All outside cables enter a steel control box through one of its end walls.

- The box's back, roof and floor are a single folded sheet, 400 high and 197 deep outside, with an outside radius of 3.5 at the two rear corners. This wall closes its end. A flat frame covers the front edge.
- Datum: middle of the height, and the box's back.
- Supply cable: M25 gland at height +155, depth 85.
- Motor conduit: M32 gland at height -162, depth 75.
- Cab cable: M25 gland at height -165, depth 130.
- Each gland is held by a nut inside. Hexagons are 32 across flats for M25 and 39 for M32.
- The wall carries the hanging weight of the cables and nothing else.
- The box stands in the rain on a hedge trimmer, so its seams must be tight. 60 a year.

A flat blank is enough here. It is 400 x 197, laser-cut from 1.5 mm DC01, and its two rear corners are rounded to 3.5 so that they follow the folded sheet. It lies against the end of that sheet, which gives one unbroken seam to weld round the back, roof and floor. Folded flanges would add corners that have to be sealed.

The gland holes are 25.4, 32.4 and 25.4 mm. That leaves 0.4 for paint and lets the glands pass without a thread in thin sheet. The two lower glands are 55 apart. Their hexagons reach 18.5 and 22.5 from their centres, so 14 mm remains between them for a spanner.

The cables hang close to the wall and load it lightly, so it needs no stiffening.

CAD program (build123d, mm):

```python
"""Box gland side."""

from build123d import *

BEND_RADIUS = {1.5: 2, 2: 2.5, 3: 4, 4: 5}
BOX_H = 400
BOX_D = 200
BOX_T = 1.5
BOX_RIM_T = 3
SUPPLY_GLAND, CONDUIT_GLAND, CAB_GLAND = (155, 85, 25), (-162, 75, 32), (-165, 130, 25)  # height, depth and thread, in the left wall


def holes(d, points, z=0):
    """Through holes along z."""
    with Locations(*[(x, y, z) for x, y in points]):
        Hole(d / 2)


TRAY_D = BOX_D - BOX_RIM_T
glands = (SUPPLY_GLAND, CONDUIT_GLAND, CAB_GLAND)

with BuildPart() as side:
    with BuildSketch() as flat:
        Rectangle(BOX_H, TRAY_D, align=(Align.CENTER, Align.MIN))
        fillet(flat.vertices().group_by(Axis.Y)[0], BEND_RADIUS[BOX_T] + BOX_T)
    extrude(amount=BOX_T)
    for y, z, thread in glands:
        holes(thread + 0.4, [(y, z)])

result = side.part
```
